A plug-in controller on a grill meets round pins that must carry mains current and also hold it in place. Design the spring contact, three to a controller, 90,000 a year.
- Pin: 4 mm across, with a point 3.5 mm long that narrows to 2.5 mm. It reaches 10.3 mm into the pocket; the earth pin, 13.3 mm.
- Pocket: 14.8 mm along the pin, 7.6 mm wide, 8.2 mm high, open in front for the pin. Behind, a round hole of 4.6 mm on the pin's axis lets the wires out. The pin may arrive about 1 mm off centre.
- Current 8.7 A for hours.
- Grip about 10 N on each side of the pin.
- The rear reaches up to 108 °C, and wires are welded on there.
- It must keep its force over years of weekly plugging.

Force that lasts at 108 °C points to spring-hard stainless 301; phosphor bronze would slowly relax. Nickel plating gives it a better contact surface.

One strip, 0.5 x 8 mm, is cut in a progressive die and bent to a U with two fingers, 14.3 mm long overall. They close to a waist about 3 mm apart, so the 4 mm pin opens each by 0.5 mm. The lever from waist to back is 10.7 mm, and the back gives too, with its corners bent to 2.25 mm at the strip's middle. Straight finger, bend and half the flat back add up to F = 0.5 x 15,800 / (186 + 369 + 63) = 12.8 N. The stress is about 410 MPa, far below the yield of hard 301, so the fingers don't set. But the grip as drawn is over a quarter above the 10 N asked. Before the die is made, the waist must open to 3.2 mm; the pin then opens each finger by 0.4 mm, to 10.2 N.

In front the fingers flare at 20 degrees to a 5 mm mouth, which catches a pin that comes in off centre. Between its bends the back is flat for only 1.1 mm, so the wires' ends are welded on along that line. The pocket is only 0.5 mm longer than the part, so the welds keep to 4 mm of the strip's 8 mm, about the pin's axis, where they stand in the hole for the wires.

The part in CadQuery (millimetres):

```python
"""Contact. Two long spring fingers, drawn free: the pin opens each by 0.5, to 13 N. The wires are welded to its back.
Drawn about the middle of the strip's 8 mm; the pin's axis lies 0.5 above that."""

from math import radians, tan
import cadquery as cq

CONTACT_L = 14
CONTACT_Z = (-4.5, 3.5)
CONTACT_T = 0.5
CONTACT_R = 2
CONTACT_BACK, CONTACT_WAIST, CONTACT_FLARE = 3.1, 1.7, (3, 20)  # half widths of the strip's middle; the flare's length and angle


def slope(angle):
    return tan(radians(angle))


def contact_course():
    """The strip's middle: flare, waist and back, and out along the other finger."""
    flare, angle = CONTACT_FLARE
    half = [(0, CONTACT_WAIST + flare * slope(angle)), (flare, CONTACT_WAIST), (CONTACT_L, CONTACT_BACK)]
    return [cq.Vector(x, -y, 0) for x, y in half] + [cq.Vector(x, y, 0) for x, y in half[::-1]]


tip, waist, *_ = course = contact_course()
path = cq.Wire.makePolygon(course).fillet(CONTACT_R + CONTACT_T / 2)

result = (
    cq.Workplane(cq.Plane(origin=tip, xDir=(0, 0, 1), normal=waist - tip))
    .rect(CONTACT_Z[1] - CONTACT_Z[0], CONTACT_T)
    .sweep(path)
)
```
